- Links a robot carriage to the moving end of its cable chain, and carries three sockets and two position switches.
- Datum: carriage centre x = 0; its vertical pad y = 0, outward positive; the pad's bolt row z = 0, with M10 threads at x = ±174 and ±221. Above the pad, which ends at z = 34, the carriage slopes out at 45° to y = 25.
- Chain bracket: sits at z = 68, centred on y = 175, with M6 screws at x = -55, y = 120 and 230. The chain's last pin is at x = 20; links beyond it must swing down freely.
- Sockets M16, M32 and M22, all × 1.5, face -x at z = 108, y = 161, 203 and 249.
- Switches: M18 × 1 barrels, 80 mm long, at x = ±197.5, z = -260; their tips stand at y = -56, adjustable.
- Two 5 mm switch cables come from the chain. The motor's 13 and 8 mm cables pass on toward -x at z = 108, y = 136 and 122. An earth wire ends here on an M6 screw, and bonds the carriage through this part.
- Below z = -230 there must be nothing beyond y = 65.
- Someone may step on it: 1 kN. 200 a year.

Chain, sockets and switches need three directions of face, which one sheet gives with three folds. Two 45° folds lead from the pad to a table at z = 68. A 90° fold raises a lip for the sockets.

The sheet is 6 mm S235. A 1 kN step on the table's outer edge acts 205 mm from where the table narrows to 235 mm: 205,000 / 1,410 = 145 MPa. At the pad's bolt row, less two 11 mm holes, it is 275,000 / 1,278 = 215 MPa if only that half of the sheet works, against a yield of 235 MPa. A 4 mm sheet would see 327 MPa at the narrow place alone, past yield.

The table stops at x = 0, 20 mm before the chain's last pin, so the links swing free. Below the bolts the sheet splits into two 75 mm legs that hold the switches. The M18 × 1 threads in them set the switches' gap.

An 18 mm hole with a grommet lets the switch cables down, and M5 threads take their clips. The blank is laser cut, folded, deburred, tapped in a jig and painted. The threads, the earth screw's seat and the back where it lies on the pad are masked and stay bare, since the carriage is earthed through them.

The lip's edges at y = 145 stand 2.5 mm from the motor's 13 mm cable, which could chafe on them if they were sharp. They are broken by 0.5 mm like the rest.

The part in CadQuery (millimetres):

```python
"""Chain driver. Its table carries the chain's moving end, its lip the robot's sockets, and its two legs the overtravel switches.

Here y is measured from the bed's middle and z from the floor: the brief's datum lies at y = 370, z = 350.
"""

import math
import cadquery as cq

EDGE_BREAK = 0.5
FOOT_T = 15
PAD_Y = 370
PAD_HOLE_Z = 350
PAD_SCREW_X = (174, 221)
CHAIN_W = 190
CHAIN_H = 80
CHAIN_R = 200
CHAIN_Y = 545
BRACKET_SCREW_X = 75
BRACKET_SCREW_Y = 55
TROUGH_W = CHAIN_W + 20
TROUGH_T = 3
CHAIN_Z = FOOT_T + TROUGH_T + CHAIN_H / 2
MOVING_PIN_X = 20
DRIVER_X, DRIVER_T, DRIVER_KNEE_Z, DRIVER_WEB_Z, DRIVER_END_Z, DRIVER_LEG_W, DRIVER_R = 235, 6, 374, 235, 70, 75, 10
TABLE_Z, TABLE_X, TABLE_Y = CHAIN_Z + 2 * CHAIN_R - CHAIN_H / 2, MOVING_PIN_X - 20, (CHAIN_Y - TROUGH_W / 2, CHAIN_Y + 100)
LIP_Y, LIP_H = CHAIN_Y - 30, 70
CABLE_Z = TABLE_Z + CHAIN_H / 2
CABLE_HOLE = (-165, 452, 18)
EARTH_X = -170
CLIP_X, CLIP_Z, CLIP_REACH = 80, (255, 190), 12
# y and thread of each lead
ROBOT_LEADS = {"data": (-14, 16), "robot": (28, 32), "air": (74, 22)}  # these end in sockets on the driver, next to the robot's base
EARTH_LANE = -24
SWITCH_D = 18
SWITCH_Z = 90
SWITCH_X = DRIVER_X - DRIVER_LEG_W / 2
SIDES = (-1, 1)


def bend(sheet, x, y, z, radius):
    """Round the fold line whose middle is at (x, y, z)."""
    return sheet.edges(cq.selectors.NearestToPointSelector((x, y, z))).fillet(radius)


DRIVER_OUT, LIP_X = PAD_Y + DRIVER_T, -DRIVER_X - 2 * DRIVER_T
TABLE_FOLD_Y = PAD_Y + TABLE_Z - DRIVER_KNEE_Z  # two folds of 45 degrees lead from the pad to the table
DRIVER_BOLT_HOLES = [(s * x, PAD_HOLE_Z) for s in SIDES for x in PAD_SCREW_X]
CLIP_HOLES = [(x, z) for s in SIDES for x, z in zip((s * CLIP_X, s * SWITCH_X - CLIP_REACH), CLIP_Z)]
MOVING_HOLES = [(MOVING_PIN_X - BRACKET_SCREW_X, CHAIN_Y + s * BRACKET_SCREW_Y) for s in SIDES]

t, r, corner, gap = DRIVER_T, DRIVER_R, DRIVER_T * math.tan(math.radians(22.5)), DRIVER_X - DRIVER_LEG_W
section = [(PAD_Y, DRIVER_END_Z), (PAD_Y, DRIVER_KNEE_Z), (TABLE_FOLD_Y, TABLE_Z), (TABLE_Y[1], TABLE_Z),
           (TABLE_Y[1], TABLE_Z - t), (TABLE_FOLD_Y + corner, TABLE_Z - t), (DRIVER_OUT, DRIVER_KNEE_Z - corner), (DRIVER_OUT, DRIVER_END_Z)]
lip = [(1 - DRIVER_X, TABLE_Z), (LIP_X + t, TABLE_Z), (LIP_X + t, TABLE_Z + LIP_H), (LIP_X, TABLE_Z + LIP_H), (LIP_X, TABLE_Z - t), (1 - DRIVER_X, TABLE_Z - t)]

# the lip, with all its edges broken but those that go into the table
lip_length = TABLE_Y[1] - LIP_Y
lip_middle = (TABLE_Y[1] + LIP_Y) / 2
upright = cq.Workplane("XZ", origin=(0, TABLE_Y[1], 0)).polyline(lip).close().extrude(lip_length)
upright = bend(upright, LIP_X + t, lip_middle, TABLE_Z, t)
upright = bend(upright, LIP_X, lip_middle, TABLE_Z - t, 2 * t)
upright = (
    upright.edges()
    .filter(lambda e: abs(e.Length() - t) > 1e-3 and (e.Length() < lip_length - 1 or e.Center().z > TABLE_Z + LIP_H - 1))
    .chamfer(EDGE_BREAK)
)

# the folded sheet
driver = cq.Workplane("YZ").polyline(section).close().extrude(DRIVER_X, both=True)
for (y, z), radius in ((section[1], 2 * t), (section[2], 2 * t), (section[5], t), (section[6], t)):
    driver = bend(driver, 0, y, z, radius)

# the gap between the legs, and the corner left out of the table
leg_gap = cq.Workplane("XZ", origin=(0, PAD_Y, 0)).rect(2 * gap, 2 * DRIVER_WEB_Z).extrude(-t).edges("|Y").fillet(r)
table_gap = (
    cq.Workplane("XY", origin=(TABLE_X, TABLE_Y[0], TABLE_Z))
    .rect(DRIVER_X + 2 * r - TABLE_X, TABLE_Y[1] + 2 * r - TABLE_Y[0], centered=False)
    .extrude(-t)
    .edges("|Z")
    .fillet(r)
)
driver = driver.cut(leg_gap).cut(table_gap)

# break the edges round the outline, not the fold lines or the corners through the sheet
driver = (
    driver.edges()
    .filter(lambda e: abs(e.Length() - t) > 1e-3 and e.Length() < 2 * DRIVER_X - 1)
    .chamfer(EDGE_BREAK)
)
driver = driver.union(upright)  # it reaches 1 mm into the table and fills the broken edge there

# holes in the pad and legs
driver = (
    driver.copyWorkplane(cq.Workplane("XZ", origin=(0, DRIVER_OUT, 0)))
    .pushPoints(DRIVER_BOLT_HOLES).circle(11 / 2)
    .pushPoints(CLIP_HOLES).circle(5 / 2)
    .pushPoints([(s * SWITCH_X, SWITCH_Z) for s in SIDES]).circle(SWITCH_D / 2)
    .cutBlind(t)
)

# holes in the table
driver = (
    driver.copyWorkplane(cq.Workplane("XY", origin=(0, 0, TABLE_Z)))
    .pushPoints([*MOVING_HOLES, (EARTH_X, CHAIN_Y + EARTH_LANE)]).circle(6 / 2)
    .pushPoints([CABLE_HOLE[:2]]).circle(CABLE_HOLE[2] / 2)
    .cutBlind(-t)
)

# sockets in the lip
for lead_y, thread in ROBOT_LEADS.values():
    driver = (
        driver.copyWorkplane(cq.Workplane("YZ", origin=(LIP_X, 0, 0)))
        .pushPoints([(CHAIN_Y + lead_y, CABLE_Z)])
        .circle(thread / 2)
        .cutBlind(t)
    )

result = driver
```
